On firm ground a pipe crawler runs on 200 mm outer tyres. Beside each one, on the same axle, sits a second tyre that should start to carry once the outer one has sunk 15 to 20 mm into silt. It is fixed for good to an aluminium drum 118 mm across, and turns between the crawler's side wall, 32 mm from its own middle plane, and the outer tyre, 32 mm away on the other side. At each rear wheel a lamp stay stands on top of the side wall; the head of its foot screw, 9 mm across, is 57 mm from the axle's centre and only 26 mm from the tyre's middle plane. It may have to bear 300 N and pass on 18 N m, in sewage with oil and grease in it. Yearly need: 240.

An outside diameter of 166 mm leaves the tyre 17 mm clear of firm ground, inside the range asked for. At 48 mm wide it keeps 8 mm of air to the side wall and to the outer tyre, so small stones can fall through. The exception is the stay's foot screw at each rear wheel: its head clears the tyre and the drum's edge by only 2 mm. They turn freely past it, but even a small stone, if over 2 mm, can catch there, so look at this spot whenever the crawler is hosed down.

NBR stands up to oil and grease. It is moulded straight onto the drum and bonded there, which needs no rim or bead. The bond is hardly loaded: 18 N m at 59 mm is 305 N, spread over 17,800 mm², or 0.02 MPa.

The crown is round, so the tyre meets the silt gradually and scrubs less when the crawler turns on the spot. Five plain grooves, about 2 mm deep, leave six ribs that resist sideways sliding. They run round the tyre and widen outward, so two mould slides can form them and draw off.

The part in CadQuery (millimetres):

```python
"""Inner tyre."""

import cadquery as cq

INNER_D = 166
INNER_W = 48
INNER_RIBS = 6
HUB_D = 118


def inner_tyre_section():
    """Radius along x, width along y: a round crown with plain ribs."""
    base, top, half = HUB_D / 2, INNER_D / 2, INNER_W / 2
    outline = (
        cq.Workplane("XY")
        .moveTo(top - 17, half - 0.3)
        .lineTo(base, half)
        .lineTo(base, -half)
        .lineTo(top - 17, 0.3 - half)
        .threePointArc((top - 7.5, 3.5 - half), (top - 2, 12 - half))
        .threePointArc((top, 0), (top - 2, half - 12))
        .threePointArc((top - 7.5, half - 3.5), (top - 17, half - 0.3))
        .close()
    )
    section = cq.Sketch().face(outline.val())
    for k in range(INNER_RIBS - 1):
        y = 7 * (k + 1 - INNER_RIBS / 2)
        floor = top - 1.8 - y * y / 65
        section = section.polygon(
            [
                (floor, y - 0.5),
                (floor + 4, y - 1.1),
                (floor + 4, y + 1.1),
                (floor, y + 0.5),
                (floor, y - 0.5),
            ],
            mode="s",
        )
    return (
        section.vertices()
        .filter(
            lambda v: v.X > top - 1.2 - v.Y ** 2 / 65
            and abs(v.Y) < half - 8
            and abs(abs(v.Y) - half + 12) > 0.1
        )
        .fillet(0.6)
        .reset()
    )


tyre = (
    cq.Workplane("XZ")
    .placeSketch(inner_tyre_section())
    .revolve(360, (0, 0, 0), (0, 1, 0))
)

result = tyre
```
